Rear roof of a survey drone's body. It keeps rain off the flight controller and leaves the tail open for the battery. Datum: floor z = 0, y rearward from the rotors' centre, x to the left; mm.

- Front: meets the canopy at y -54, where the roof's crown is at z 201 and the sides at x ±67. Rain enters this seam.
- Below: meets the hull along a line from z 141 at y -54 to z 133 at y 74, where the sides are at ±62.
- Frame plate: top at z 134.5, with 3.4 mm holes at (±52, -44) and (±34.5, 9), reached from below.
- Controller: 52 x 62 at (0, -12); its leads rise to z 170.
- Battery: its bay is 93.8 x 76.8, centred at z 130.5, and opens rearward at y 72.
- Rear arm forks: 21 wide, tops at z 133, running out to pins at (±80, 36), 49° behind abeam.
- Right flank, y -15: an arming button with M12 x 0.75 thread.
- 120 a year, outdoors.

The cowl carries no flight load, but it has to fit seven neighbours. Sintered PA12 makes the skin, posts, hoods and gutter in one piece without a mould, and paint seals it. The wall is 1.1 mm.

The canopy seam will leak, so I don't try to seal it. A trough reaches 5.5 mm forward under the canopy's edge, with a 1 mm floor and a front lip, and follows the roof down both sides. Water leaves there instead of dripping on the controller.

Four posts run from the roof to the frame plate. Their feet are 8 mm across and bored 4 mm for threaded inserts, so the screws come from below and the roof stays unbroken. The tail opening clears the battery bay by 0.4 mm all round, and the hoods end 0.3 mm above the forks. The flank slopes, so the button gets a flat 18 mm pad with a 12.3 mm hole.

The model, in build123d:

```python
"""Cowl."""

import functools
import math
from collections import namedtuple
from build123d import *

Station = namedtuple("Station", "name pin z heading reach fold")
FRONT = Station("Front", (94, -131), 128, -30, 228, 115)  # hinge pin, tube height, heading, pin to rotor, fold
REAR = Station("Rear", (80, 36), 110, 49, 278, 45)
Arm = namedtuple("Arm", "name station side spin blades_at")
ARMS = [Arm("front left", FRONT, 1, -1, 43), Arm("front right", FRONT, -1, 1, 131),
        Arm("rear left", REAR, 1, 1, 133), Arm("rear right", REAR, -1, -1, 66)]
SIDES = (1, -1)
WALL, SEAM_GAP = 1.1, 0.3
NOSE_Y, CAP_Y, COWL_Y, TAIL_Y = -280, -249.5, -54, 74
SEAM_Z, COWL_SEAM_Z = 136, (141, 133)
CANOPY_ROWS = [(NOSE_Y, 170, (23, 168.5), (55, 138), (58.5, 134)), (-250, 177, (28, 175), (58, 149), (61, 144)),
               (-200, 188, (34, 185), (62, 161), (65, 156)), (-140, 198.5, (36, 195), (64.5, 164), (67, 160)),
               (-95, 202, (36, 198.5), (64.5, 165), (67, 161)), (COWL_Y + 4, 201, (36, 197), (64.5, 165), (67, 161))]
COWL_ROWS = [(COWL_Y, 201, (36, 197), (53, 188), (67, 161)), (TAIL_Y, 184.5, (36, 182), (50, 174), (62, 146))]
FLANK_BULGE, CANOPY_BLEND, NOSE_BLEND = 3, 14, 25
GUTTER_W, GUTTER_DEPTH, GUTTER_T, GUTTER_GAP = 5.5, 3, 1, 0.4
HULL_KNEE_Z = 130
LIP = (25, -273.5, 153)
LIP_CORNER = (55, -259, 135)
PANEL_PLAN, PANEL_RISE, PANEL_BEVEL, PANEL_CORNERS = [(18, -255), (27, -233), (30, -230.5), (32.5, -150), (33, COWL_Y), (33, TAIL_Y - 4)], 2.5, 5, (4, 8)
GROOVE_W, GROOVE_DEPTH = 0.8, 0.3
FAIRING_END = -21
FAIRING_ROOT = -70
FAIRING_PLAY = 0.4
FAIRING_Z = {"Front": (98.5, 155), "Rear": (84, 138)}
COWL_SCREWS = [(s * x, y) for x, y in ((52, -44), (34.5, 9)) for s in SIDES]
POST_D = 8
POST_STEM = 6
POST_FOOT = 9
INSERT_D = 4
INSERT_L = 4
BUTTON_Y = -15
BUTTON_HOLE = 12.3
BUTTON_L = 6
BUTTON_PAD = (18, 0.5)
PLATE_T = 1.5
LOWER_TOP = 105
FRAME_GAP = 28
UPPER_Z = LOWER_TOP + FRAME_GAP
UPPER_TOP = UPPER_Z + PLATE_T
M3_CLEAR = 3.4
FORK_W = 21
FORK_H = 46
POST_X = -26
PACK_AT = (0, 26, 130.5)
PACK_W = 90
PACK_H = 73
PACK_EDGE = 6
SLIDE_PLAY = 0.4
BAY_WALL = 1.5
CATCH_W = 60


def both_sides(half):
    """A closed outline from its +x half."""
    return [*half, *((-x, y) for x, y in reversed(half) if x)]


def polygon(points):
    """A face through the points, whichever way round they run."""
    area = sum(a[0] * b[1] - b[0] * a[1] for a, b in zip(points, [*points[1:], points[0]]))
    return Face(Wire.make_polygon(points if area > 0 else points[::-1]))


def inset(points, by):
    """A clockwise run of points, moved inward square to each side; its two ends slide along their own normals."""
    ways = [(Vector(*b) - Vector(*a)).normalized() for a, b in zip(points, points[1:])]
    normals = [Vector(w.Y, -w.X) for w in ways]
    pairs = zip([normals[0], *normals], [*normals, normals[-1]])
    return [tuple(Vector(*p) + (a + b) * (by / (1 + a.dot(b))))[:2] for p, (a, b) in zip(points, pairs)]


def across(y):
    """The plane at y, with x to the right and z up; it faces the nose."""
    return Plane.XZ.offset(-y)


def near(vertices, *points):
    return [min(vertices, key=lambda v: math.dist((v.X, v.Y), p)) for p in points]


def slab(x, y, z):
    """A box between three pairs of bounds."""
    (x0, x1), (y0, y1), (z0, z1) = map(sorted, (x, y, z))
    return Solid.make_box(x1 - x0, y1 - y0, z1 - z0, Plane((x0, y0, z0)))


def rod(d, start, end):
    """A cylinder between two points."""
    way = Vector(end) - Vector(start)
    return Solid.make_cylinder(d / 2, way.length, Plane(start, z_dir=way))


def post(d, at, z0, z1):
    return rod(d, (*at[:2], z0), (*at[:2], z1))


def turned(profile):
    """A solid of revolution about z from (radius, z) points."""
    with BuildPart() as piece:
        with BuildSketch(Plane.XZ):
            add(polygon(profile))
        revolve(axis=Axis.Z)
    return piece.part


def hinge_place(arm):
    at = arm.station
    return Location((arm.side * at.pin[0], at.pin[1], at.z), (0, 0, at.heading if arm.side > 0 else 180 - at.heading))


def button_place():
    """Amid the cowl's right flank; z points out."""
    share = (BUTTON_Y - COWL_Y) / (TAIL_Y - COWL_Y)
    (a, b), (c, d) = ([Vector(-x, row[0], z) for x, z in row[3:]] for row in COWL_ROWS)
    high, low = a + (c - a) * share, b + (d - b) * share
    out = (high - low).cross(c + d - a - b).normalized()
    return Location(Plane((high + low) / 2 + out * BUTTON_PAD[1], z_dir=out))


def roof_section(row, depth, bulge):
    """A section of canopy or cowl, so deep under the skin: crowned roof, flank, shoulder and side wall."""
    y, crown, edge, shoulder, side = row
    _, edge, shoulder, side, foot = inset([(0, crown), edge, shoulder, side, (side[0], HULL_KNEE_Z - 8)], depth)
    flip = lambda p: (-p[0], p[1])
    with BuildSketch(across(y)) as section:
        with BuildLine():
            ThreePointArc(flip(edge), (0, crown - depth), edge)
            for place, way in ((tuple, 1), (flip, -1)):
                if bulge:
                    SagittaArc(place(edge), place(shoulder), way * bulge)
                else:
                    Line(place(edge), place(shoulder))
                Polyline(place(shoulder), place(side), place(foot))
            Line(foot, flip(foot))
        make_face()
        if bulge:
            fillet(near(section.vertices(), edge, flip(edge)), CANOPY_BLEND - depth)
    return section.sketch.face()


@functools.cache
def cowl_body(depth):
    with BuildPart() as body:
        loft([roof_section(row, depth, 0) for row in COWL_ROWS], ruled=True)
    return body.part


def panel_prism(grow):
    with BuildPart() as prism:
        with BuildSketch(Plane.XY.offset(LIP[2])) as plan:
            add(polygon(both_sides(PANEL_PLAN)))
            for end, radius in zip((0, -1), PANEL_CORNERS):
                fillet(plan.vertices().group_by(Axis.Y)[end], radius)
            if grow:
                offset(amount=grow, kind=Kind.INTERSECTION)
        extrude(amount=70)
    return prism.part


def raised_panel(rows, depth):
    """The bevelled centre panel over these rows."""
    with BuildPart() as panel:
        for y, crown, edge, *_ in rows:
            top, half = crown + PANEL_RISE - depth, edge[0] - PANEL_BEVEL - 3
            eave = top - (crown - edge[1]) * (half / edge[0]) ** 2
            with BuildSketch(across(y)):
                with BuildLine():
                    ThreePointArc((-half, eave), (0, top), (half, eave))
                    Polyline((half, eave), (half + 8, eave - 3.6), (half + 8, eave - 20), (-half - 8, eave - 20), (-half - 8, eave - 3.6), (-half, eave))
                make_face()
        loft(ruled=len(rows) == 2)
        add(panel_prism(-depth * 1.5), mode=Mode.INTERSECT)
    return panel.part


def fairing(arm, depth):
    """The hood round a fork's neck, so deep under its skin."""
    low, high = (z - arm.station.z for z in FAIRING_Z[arm.station.name])
    half = FORK_W / 2 + FAIRING_PLAY + WALL - depth
    with BuildPart() as hood:
        add(slab((FAIRING_ROOT, FAIRING_END - depth), (-half, half), (low + depth, high - depth)))
        if not depth:
            edges = hood.edges().filter_by(Axis.X).group_by(Axis.Z)
            chamfer(edges[0] + edges[-1] + hood.edges().filter_by(Axis.Y).group_by(Axis.X)[-1], 1.2)
    return hood.part.moved(hinge_place(arm))


def fork_passage(arm):
    half, high = FORK_W / 2 + FAIRING_PLAY - 0.1, FORK_H / 2 + SEAM_GAP
    return slab((POST_X, 20), (-half, half), (-high, high)).moved(hinge_place(arm))


@functools.cache
def above_seam(gap):
    """All that lies over the seam between hull and covers, lifted by the gap."""
    with BuildPart() as room:
        with BuildSketch(Plane.YZ):
            step = COWL_Y + SEAM_GAP / 2 - gap
            add(polygon([(NOSE_Y - 5, SEAM_Z + gap), (step, SEAM_Z + gap), (step, COWL_SEAM_Z[0] + gap),
                         (TAIL_Y + 5, COWL_SEAM_Z[1] + gap), (TAIL_Y + 5, 240), (NOSE_Y - 5, 240)]))
        extrude(amount=100, both=True)
        with BuildSketch(across(CAP_Y - 3)) as lip:
            add(polygon(both_sides([(LIP[0], LIP[2] + gap), (LIP_CORNER[0], SEAM_Z + gap), (LIP_CORNER[0], HULL_KNEE_Z)])))
            fillet(lip.vertices().group_by(Axis.Y)[-1], NOSE_BLEND)
        extrude(amount=40, mode=Mode.SUBTRACT)
        for arm in ARMS[2:]:
            half = FORK_W / 2 + FAIRING_PLAY + WALL + 0.5 - gap
            add(slab((FAIRING_ROOT, 0), (-half, half), (FORK_H / 2 + gap, 60)).moved(hinge_place(arm)))
    return room.part


def cover_posts(places, body):
    """Posts from the upper plate to a cover's roof; the foot of each is bored for an insert."""
    foot, stem, bore = POST_D / 2, POST_STEM / 2, M3_CLEAR / 2
    shape = turned([(0, POST_FOOT - 2), (bore, POST_FOOT - 2), (bore, INSERT_L), (INSERT_D / 2, INSERT_L), (INSERT_D / 2, 0), (foot, 0), (foot, POST_FOOT - 2), (stem, POST_FOOT + 2), (stem, 80), (0, 80)])
    return [shape.moved(Pos(*at, UPPER_TOP)) & body for at in places]


def pack_outline(grow):
    """The battery's section, with rounded edges."""
    with BuildSketch() as outline:
        RectangleRounded(PACK_W + 2 * grow, PACK_H + 2 * grow, PACK_EDGE + grow)
    return outline.sketch


def tail_opening():
    with BuildPart() as opening:
        with BuildSketch(across(TAIL_Y + 1)):
            with Locations((0, PACK_AT[2])):
                add(pack_outline(SLIDE_PLAY + BAY_WALL + 0.4))
            with Locations((0, PACK_AT[2] - PACK_H / 2 - 4)):
                RectangleRounded(CATCH_W + 4, 14, 2)
        extrude(amount=6)
    return opening.part


def canopy_plug(depth, front, back):
    """The canopy's rear section, so deep under its skin, between two values of y."""
    with BuildPart() as plug:
        extrude(roof_section((back, *CANOPY_ROWS[-1][1:]), depth, FLANK_BULGE), amount=back - front, dir=(0, -1, 0))
    return plug.part


def gutter():
    """A trough under the seam between canopy and cowl, which leads rain down both sides, clear of the boards."""
    front = COWL_Y - GUTTER_W
    with BuildPart() as trough:
        add([canopy_plug(WALL + GUTTER_GAP, front, front + GUTTER_T), canopy_plug(GUTTER_DEPTH, front, COWL_Y + WALL)])
        split(bisect_by=Plane.XY.offset(COWL_SEAM_Z[0] + 1), keep=Keep.TOP)
    return trough.part


on_flank = lambda d, z0, z1: post(d, (0, 0), z0, z1).moved(button_place())
with BuildPart() as cowl:
    add(cowl_body(0))
    add(panel_prism(GROOVE_W) - cowl_body(GROOVE_DEPTH), mode=Mode.SUBTRACT)
    add(raised_panel(COWL_ROWS, 0))
    add([gutter(), *(fairing(arm, 0) for arm in ARMS[2:])])
    between_walls = slab((-90, 90), (COWL_Y + WALL, TAIL_Y - WALL), (60, 220))
    add([cowl_body(WALL) & between_walls, raised_panel(COWL_ROWS, WALL) & between_walls, canopy_plug(GUTTER_DEPTH + GUTTER_T, COWL_Y - GUTTER_W, COWL_Y + WALL)], mode=Mode.SUBTRACT)
    add([cut for arm in ARMS[2:] for cut in (fairing(arm, WALL), fork_passage(arm))], mode=Mode.SUBTRACT)
    add(tail_opening(), mode=Mode.SUBTRACT)
    add(above_seam(SEAM_GAP), mode=Mode.INTERSECT)
    add(cover_posts(COWL_SCREWS, cowl_body(WALL / 2)))
    add(on_flank(BUTTON_PAD[0], -WALL - 2 * BUTTON_PAD[1], 0))  # a flat seat for the arming button
    add(on_flank(BUTTON_HOLE, -BUTTON_L, 1), mode=Mode.SUBTRACT)

result = cowl.part
```
